Above the doorway of a machine enclosure, the wall between the opening and the upper band has to be closed.

Datum: centre of the doorway; depths run inwards from the outer face.
- The bay is 2,520 mm wide, between panels on both sides.
- A header tube lies below and a rail above. From the header's underside to the rail's top is 476 mm.
- Both have M6 threads at x ±330 and ±930, 60 mm deep: the header in its underside, the rail in its top. The rail's screws also hold the band above.
- The tubes' front faces lie 30 mm deep.
- The door is carried elsewhere; this part bears only its own weight.
- The lower edge shows from the doorway and must not be sharp.
- One for each machine, 12 a year.

The two tubes suggest the shape: a tray that grips them from above and below. It is laser-cut from 2 mm DC01, folded and powder-coated, and weighs about 26 kg.

Its outside height is 483 mm: the 476 mm over the tubes, two sheet thicknesses and 3 mm of play. A welded frame can easily stand 2 mm over its size, and a tray of 480 mm, which has no play, would then have to be forced on. The play lies at the lower edge, where the screws draw the lower flange up to the header. The top flange rests on the rail and takes the weight while the screws go in. The lower one covers the header's underside, so a bend with a 6 mm inside radius faces the doorway, not a cut edge.

Both flanges are 82 mm deep, which carries the sheet past the screws at 60 mm. Their holes are 9 mm for M6, to allow for a welded frame. The end ribs are 28 mm deep and stop 2 mm short of the tubes. At 2,518 mm long, the tray leaves 1 mm at each end of the bay.

The model, in FreeCAD:

```python
"""Lintel, lying on its outer face: x runs along it from the doorway's centre, y up from its own mid-height, z inwards."""

import FreeCAD as App
import Part
from FreeCAD import Vector

FRONT = Vector(0, -1, 0)
UP = Vector(0, 0, 1)
CLEAR = {3: 3.4, 4: 4.5, 5: 5.5, 6: 6.6, 8: 9, 10: 11, 12: 13.5, 16: 17.5}  # ISO 273 medium
LONG_BEND = 6  # inside radius of long bends, which take a wide die
HEIGHT = 4450
BAND_H = 900
SETBACK = 20
SEAM = 2
SHEET = 2
PLAY = 3  # the welded frame may stand 2 mm over its size; the screws draw the lower flange up
BAND_Z = HEIGHT - BAND_H
OPENING_W, OPENING_H = 2520, 3070
PANEL_FLANGE = 102
PANEL_RIB = 48
PANEL_SCREW_X = 300
FRAME_IN = 80


def row(count, pitch, middle=0):
    return [middle + (k - (count - 1) / 2) * pitch for k in range(count)]


LINTEL_SCREW_XS = [x for m in row(2, OPENING_W / 2) for x in row(2, 2 * PANEL_SCREW_X, m)]


def outline(points, x):
    """A face through points (y, z), square to the x axis at x."""
    corners = [Vector(x, y, z) for y, z in points]
    return Part.Face(Part.makePolygon(corners + corners[:1]))


def pan(w, h, t, flanges, r=None, mitred=False):
    """A sheet of w x h outside, folded up at its +x, +y, -x and -y edges; the y flanges may be mitred."""
    bend = t + (r or t)
    sheet = Part.makeBox(w - 2 * bend, h - 2 * bend, t, Vector(bend - w / 2, bend - h / 2, 0))
    folds = []
    for k, height in enumerate(flanges):
        reach, half = (w / 2, h / 2 - bend) if k % 2 == 0 else (h / 2, w / 2 - bend)
        cut = height - 2 * bend if mitred and k % 2 else 0
        root = outline([(-half, 0), (half, 0), (half, t), (-half, t)], reach - bend)
        edge = [(half, bend), (half, 2 * bend), (half - cut, height)] if cut else [(half, bend), (half, height)]
        flange = outline(edge + [(-u, v) for u, v in edge[::-1]], reach - t)
        for fold in (root.revolve(Vector(reach - bend, 0, bend), FRONT, 90), flange.extrude(Vector(t, 0, 0))):
            folds.append(fold.rotated(Vector(0, 0, 0), UP, 90 * k))
    return sheet.multiFuse(folds).removeSplitter()


def panel(w, h, setback, screw_xs):
    """An enclosure pan: ribs at its sides, screw flanges above and below."""
    body = pan(w - SEAM, h, SHEET, [PANEL_RIB - setback, PANEL_FLANGE - setback] * 2, LONG_BEND, mitred=True)
    holes = [Part.makeCylinder(CLEAR[8] / 2, h, Vector(x, h / 2, FRAME_IN - setback), FRONT) for x in screw_xs]
    return body.cut(holes)


result = panel(OPENING_W, BAND_Z - OPENING_H + PLAY, SETBACK, LINTEL_SCREW_XS)
Part.show(result)
```
